Each printer has two toothed belts, and each needs its idler held in a small slider that sets the tension. One design must fit both places.

The idler's axis is the datum. The idler is 8.6 wide over its hub and 16 in diameter over its flanges, and turns on an M3 bolt. The slider runs between two guide faces, 12.7 apart on one belt and about 13 on the other, which the same bolt passes through in slots. The narrower guide is a pair of cheeks, set to the slider before they are screwed down. An M4 jack screw on the belt's centreline pulls the slider away from the belt with up to 90 N. Its tip may stand a few millimetres inside the slider.

From the axis there is room for 4.2 mm toward the belt and 20 mm toward the jack screw, with travel already taken off. The wider guide's corners are rounded to 1.3, so a square corner of the slider has only 3.5 and 19.3 there. Make 4,000 a year.

The part is a U, open toward the belt. Its section is the same over its whole height, so it can be extruded in 6063-T6 and sawn into 12 mm slices. Only two holes remain to be made.

Outside it is 12.7 wide, to suit the narrower guide. The gap is 8.8, which leaves the idler's hub 0.1 on each side, and 0.4 chamfers at the mouth help it in. The arms are then 1.95 thick. At the 3.1 axle hole each keeps (12 - 3.1) × 1.95 = 17 mm², so 45 N an arm gives under 3 MPa.

The base starts 13 from the axis, 5 beyond the flanges, and that gap takes the screw's tip. It is 6 thick, which gives the M4 thread one and a half diameters, and ends at 19. The arms end 3 past the axis on the belt's side. At 4.5 their outer corners would strike the wider guide 1 mm before the slider reaches the slack end of its travel; at 3 they clear it by 0.5. That leaves 1.45 beyond the axle hole, where 45 N gives 45 / (2 × 1.45 × 1.95) = 8 MPa in shear.

The model, in build123d:

```python
"""Idler fork. Carries an idler on z; the jack screw in its base draws it along x, which sets and keeps the belt's tension."""

from build123d import *

LEAD_IN = 0.4
IDLER_W = 8.6
FORK_W, FORK_GAP, FORK_H, FORK_AXLE = 12.7, IDLER_W + 0.2, 12, 3.1  # the belts' tensioner
FORK_TIP = -3  # its square corners clear the wider guide's rounded ones
FORK_BASE = 13
FORK_END = 19
LOW = (Align.CENTER, Align.CENTER, Align.MIN)
X = Vector(1, 0, 0)
Z = Vector(0, 0, 1)


def rod(start, way, d, length, mode=Mode.ADD):
    with Locations(Plane(start, z_dir=way)):
        Cylinder(d / 2, length, align=LOW, mode=mode)


def bore(start, way, d, length):
    rod(start, way, d, length, Mode.SUBTRACT)


def outline(points, radii=0):
    """A polygon with rounded corners: one radius for all, or one for each."""
    radii = radii if isinstance(radii, (list, tuple)) else [radii] * len(points)
    with BuildSketch() as sketch:
        with BuildLine():
            Polyline(*points, close=True)
        make_face()
        for point, r in zip(points, radii):
            if r:
                fillet(sketch.vertices().sort_by_distance((*point, 0))[0], r)
    face = sketch.sketch.face()
    return face if face.normal_at().Z > 0 else -face


def fork_section():
    """(z, x) of the fork's profile."""
    half = [(FORK_GAP / 2, FORK_BASE), (FORK_GAP / 2, FORK_TIP + LEAD_IN), (FORK_GAP / 2 + LEAD_IN, FORK_TIP), (FORK_W / 2, FORK_TIP), (FORK_W / 2, FORK_END)]
    return half + [(-z, x) for z, x in half[::-1]]


with BuildPart() as fork:
    extrude(Plane.ZX * outline(fork_section()), FORK_H / 2, both=True)
    bore((0, 0, -FORK_W / 2), Z, FORK_AXLE, FORK_W)
    bore((FORK_BASE, 0, 0), X, 4, FORK_END - FORK_BASE)

result = fork.part
```
